Please design the column that hangs under a ceiling robot's gear housing and carries the arm's main bearings. Datum is the housing's underside. The housing floor is 12 mm thick, with a 150 mm bore and eight 9 mm holes on a 170 mm circle.

Two bearings, 110 x 140 x 16, sit inside: the upper one's top is flush with the floor's inner face, and the lower one's top lies 365 mm below the datum. Both thrust towards each other. A 120 x 140 x 7 shaft seal closes the lower end, its outer face 393 mm down. A crank turns 393.5 mm below the datum. The shaft between the bearings is 96 mm across.

The arm can load the column with 562 Nm of bending. It may run 30 K above room temperature, and the steel bearings must stay tight. We build 300 a year.

Stiffness and true bearing seats matter here, not strength. A tube 160 mm outside and 132 mm inside sees 562 Nm / 216 cm³ = 2.6 MPa. Aluminium 6061-T6 is therefore enough. It is turned from thick-walled tube, drilled in a jig and anodised.

The 132 mm bore leaves a shoulder for each bearing's outer ring, at 28 and 389 mm from the lower end. The seats are 139.91 to 139.93 mm, measured after anodising; the model has 139.92 mm. Over 30 K the aluminium outgrows a 140 mm steel ring by 0.049 mm, and a ring may also be 0.018 mm undersize. In a seat of 139.95 mm such a ring would be about 0.02 mm loose. In the widest seat allowed, 139.93 mm, it starts with a grip of 0.052 mm and keeps 0.003 mm, so it stays tight. The lower seat runs out to the end and also takes the seal.

At the top, a 149.9 mm spigot fills the 12 mm floor and centres the column. A 222 mm flange, 12 mm thick at its rim, takes eight M8 threads, 15 mm deep. A cone with a 14 mm fillet leads from tube to flange and gives those threads their depth.

The model, in OpenSCAD:

```openscad
// Column. z runs up from its lower end; the housing's underside, the datum, is at z = 393.

$fn = 192;

eps = 0.01;

Z_COLUMN = 160;
Z_HOUSING = 553;
EDGE = 0.5;  // lead-in chamfer; all other edges are broken by hand and drawn sharp
WIDE_PILOT = 0.1;

HOUSING_FLOOR = 12;
COLUMN_SPIGOT = 150;
COLUMN_CIRCLE = 170;
COLUMN_D = 160;
COLUMN_FLANGE = 222;
COLUMN_L = Z_HOUSING - Z_COLUMN;
COLUMN_SEAT = 140 - 0.08;  // the middle of 139.91 to 139.93: 30 K above room temperature it still grips the smallest ring
COLUMN_BORE = 132;
SPRING_H = 4;

LOWER_SEAT_END = 24 + SPRING_H;
UPPER_SEAT_START = 389;
COLUMN_TOP = COLUMN_L + HOUSING_FLOOR;

// The flange's conical underside and its fillets
CONE_START = COLUMN_L - 27;
CONE_END = COLUMN_L - 12;
ROOT_FILLET = 14;
RIM_FILLET = 4;
CONE_TURN = 90 - atan2(CONE_END - CONE_START, (COLUMN_FLANGE - COLUMN_D) / 2);

// M8 tapped holes
HOLE_COUNT = 8;
HOLE_D = 8;
HOLE_PITCH = 1.25;
HOLE_CORE = 6.8;
HOLE_DEPTH = 15;
CORE_DEPTH = HOLE_DEPTH + 2 * HOLE_PITCH;

function arc(centre, r, from, to, n = 24) =
    [for (k = [0:n]) let (a = from + (to - from) * k / n) centre + r * [cos(a), sin(a)]];

// Half section (r, z): the outside from the lower end up, then the bore from the upper end down
module section() {
    r = COLUMN_D / 2;
    flange = COLUMN_FLANGE / 2;
    spigot = (COLUMN_SPIGOT - WIDE_PILOT) / 2;
    seat = COLUMN_SEAT / 2;
    bore = COLUMN_BORE / 2;

    polygon(concat(
        [[r - EDGE, 0], [r, EDGE]],
        arc([r + ROOT_FILLET, CONE_START - ROOT_FILLET * tan(CONE_TURN / 2)],
            ROOT_FILLET, 180, 180 - CONE_TURN),
        arc([flange - RIM_FILLET, CONE_END + RIM_FILLET * tan(CONE_TURN / 2)],
            RIM_FILLET, -CONE_TURN, 0),
        [
            [flange, COLUMN_L - EDGE], [flange - EDGE, COLUMN_L],
            [spigot, COLUMN_L],
            [spigot, COLUMN_TOP - EDGE], [spigot - EDGE, COLUMN_TOP],

            [seat + EDGE, COLUMN_TOP], [seat, COLUMN_TOP - EDGE],
            [seat, UPPER_SEAT_START],
            [bore + EDGE, UPPER_SEAT_START], [bore, UPPER_SEAT_START - EDGE],
            [bore, LOWER_SEAT_END + EDGE], [bore + EDGE, LOWER_SEAT_END],
            [seat, LOWER_SEAT_END],
            [seat, EDGE], [seat + EDGE, 0]
        ]
    ));
}

// Tapped hole, down from z = 0, with its core drilled deeper
module tapped_hole() {
    r = HOLE_D / 2;
    core = HOLE_CORE / 2;

    rotate_extrude($fn = 96)
        polygon([
            [0, eps], [r, eps],
            [r, -HOLE_DEPTH], [core, -HOLE_DEPTH],
            [core, -CORE_DEPTH], [0, -CORE_DEPTH - core * tan(20)]
        ]);
}

difference() {
    rotate_extrude() section();

    for (k = [0:HOLE_COUNT - 1])
        rotate([0, 0, 22.5 + 360 * k / HOLE_COUNT])
            translate([COLUMN_CIRCLE / 2, 0, COLUMN_L])
                tapped_hole();
}
```
